We need the bellows cup that joins a flow gripper to warm bakery goods: it seals on them, gives way, and carries the air.

Datum is the adapter's flat shoulder, 25 mm across. Going down from it on the same axis:
- neck, 19 mm diameter, 0 to 3.0 mm
- barb, 21.4 mm diameter, 3.0 to 4.9 mm; back square with 0.3 mm edge radius, nose edge rounded 0.7 mm
- bore, 15 mm, right through; don't narrow it

Each cup lifts 0.2 kg at 0.13 bar below ambient, with a safety factor of 2. It takes up 4 mm of height for at most 10 N, or 8 degrees of slant. Stay within 20 mm below the shoulder and 36 mm across, also when squeezed.

Goods reach 150 °C, and food-contact rules apply. Operators swap cups by hand, and no loose pieces are allowed. Dirt must show. We make 40,000 a year.

Twice the payload is 3.9 N, which at 0.013 N/mm² needs 302 mm². The 20.0 mm waist gives 314 mm², even if the lip seals only at its inner edge.

The lip drops just 2.8 mm, so one fold goes above it, for a stroke of 5.5 mm in a cup 16.8 mm high. A solid bead, 31.1 mm across, keeps the fold round under vacuum. The lip thins to about 0.5 mm at its edge, to follow the crust and still fill in the mould.

White food-grade silicone, 65 Shore A, stands the heat and shows dark dirt. The collar snaps over the barb: an 18.5 mm entry grips and seals on the neck, and a 21.4 mm groove seats the barb. The rib against the nose leaves 15.6 mm open.

Transfer moulding fills the thin lip in a closed tool. The core splits at the rib, which a one-piece core would stretch by at least 37%.

CAD program (build123d, mm):

```python
"""Suction cup. Z runs up the bore from the sealing edge at 0; the adapter's shoulder, the brief's datum, is at Z = HEIGHT."""

from math import cos, radians, sin, tan
from build123d import *

HEIGHT = 16.8
COLLAR_D = 24.8
COLLAR_H = 6.6
COLLAR_RIM_R = 0.2
COLLAR_FOOT_R = 0.2
ENTRY_D = 18.5  # stretches 2.7% on the spigot's neck, and seals there
RING_H = 3.0  # retaining ring, caught between the barb and the adapter's shoulder
RING_FOOT_R = 0.2
GROOVE_D = 21.4  # seat of the barb
GROOVE_H = 1.9
GROOVE_TOP_R = 0.3
GROOVE_FOOT_R = 0.7
RIB_D = 15.6  # full-round rib that lies against the spigot's nose
RIB_H = 1.3
THROAT_D = 18.3
THROAT_ANGLE = 75
THROAT_TOP_R = 0.3
THROAT_FOOT_R = 0.8
NECK_R = 0.55  # hinge groove under the collar
UPPER_ANGLE = 40
UPPER_WALL = 1.1
LOWER_ANGLE = 35
FOLD_Z = 6.2
FOLD_IN_R = 0.35
BEAD_D = 31.1  # full-round ring that keeps the fold circular under vacuum
BEAD_H = 1.2
BEAD_ROOT_D = 28.7
BEAD_ROOT_R = 0.5
WAIST_D = 20.0
WAIST_IN_R = 1.0
WAIST_OUT_R = 0.3
SEAL_D = 29.5
LIP_D = 30.2
LIP_Z = 0.4
LIP_ANGLE = 30
LIP_BACK_ANGLE = 33


def step(point, length, angle):
    """The point (radius, height) that lies so far from another, at that slope."""
    return point[0] + length * cos(radians(angle)), point[1] + length * sin(radians(angle))


def meet(a, a_angle, b, b_angle):
    """The corner of two cones, each given by a point and its slope."""
    a_slope, b_slope = tan(radians(a_angle)), tan(radians(b_angle))
    radius = (b[1] - a[1] + a_slope * a[0] - b_slope * b[0]) / (a_slope - b_slope)
    return radius, a[1] + a_slope * (radius - a[0])


COLLAR_Z = HEIGHT - COLLAR_H
GROOVE_TOP_Z = HEIGHT - RING_H
GROOVE_FOOT_Z = GROOVE_TOP_Z - GROOVE_H
RIB_Z = GROOVE_FOOT_Z - RIB_H / 2
BEAD_CENTRE_R = (BEAD_D - BEAD_H) / 2
WAIST_CENTRE_R = WAIST_D / 2 + WAIST_IN_R
WAIST_Z = (SEAL_D / 2 - WAIST_CENTRE_R) * tan(radians(LIP_ANGLE)) + WAIST_IN_R / cos(radians(LIP_ANGLE))

# Corners of the outside, from the collar down
collar_rim, collar_foot = (COLLAR_D / 2, HEIGHT), (COLLAR_D / 2, COLLAR_Z)
upper_root, lower_root = (BEAD_ROOT_D / 2, FOLD_Z + BEAD_H / 2), (BEAD_ROOT_D / 2, FOLD_Z - BEAD_H / 2)
bead_top, bead_foot = (BEAD_CENTRE_R, upper_root[1]), (BEAD_CENTRE_R, lower_root[1])
lip_corner, seal = (LIP_D / 2, LIP_Z), (SEAL_D / 2, 0)
neck = meet(collar_foot, 0, upper_root, -UPPER_ANGLE)
outer_waist = meet(lower_root, LOWER_ANGLE, lip_corner, -LIP_BACK_ANGLE)

# Corners of the inside, from the lip up
lower_cone = step((WAIST_CENTRE_R, WAIST_Z), WAIST_IN_R, 90 + LOWER_ANGLE)
upper_cone = step(upper_root, -UPPER_WALL, 90 - UPPER_ANGLE)
throat_top = (THROAT_D / 2, GROOVE_FOOT_Z - RIB_H)
inner_waist = meet(seal, -LIP_ANGLE, lower_cone, LOWER_ANGLE)
fold = meet(lower_cone, LOWER_ANGLE, upper_cone, -UPPER_ANGLE)
throat_foot = meet(upper_cone, -UPPER_ANGLE, throat_top, -THROAT_ANGLE)
rib_foot, rib_top = ((RIB_D + RIB_H) / 2, throat_top[1]), ((RIB_D + RIB_H) / 2, GROOVE_FOOT_Z)
groove_foot, groove_top = (GROOVE_D / 2, GROOVE_FOOT_Z), (GROOVE_D / 2, GROOVE_TOP_Z)
ring_foot, mouth = (ENTRY_D / 2, GROOVE_TOP_Z), (ENTRY_D / 2, HEIGHT)

with BuildPart() as cup:
    with BuildSketch(Plane.XZ):
        with BuildLine():
            # Seating face, collar, neck and upper cone
            FilletPolyline(mouth, collar_rim, collar_foot, neck, upper_root, bead_top, radius=[COLLAR_RIM_R, COLLAR_FOOT_R, NECK_R, BEAD_ROOT_R])
            # Bead
            ThreePointArc(bead_top, (BEAD_D / 2, FOLD_Z), bead_foot)
            # Lower cone, back of the lip and its edge
            FilletPolyline(bead_foot, lower_root, outer_waist, lip_corner, radius=[BEAD_ROOT_R, WAIST_OUT_R])
            Line(lip_corner, seal)
            # Sealing cone, waist, fold and throat
            FilletPolyline(seal, inner_waist, fold, throat_foot, throat_top, rib_foot, radius=[WAIST_IN_R, FOLD_IN_R, THROAT_FOOT_R, THROAT_TOP_R])
            # Rib
            ThreePointArc(rib_foot, (RIB_D / 2, RIB_Z), rib_top)
            # Groove and retaining ring
            FilletPolyline(rib_top, groove_foot, groove_top, ring_foot, mouth, radius=[GROOVE_FOOT_R, GROOVE_TOP_R, RING_FOOT_R])
        make_face()
    revolve(axis=Axis.Z)

result = cup.part
```
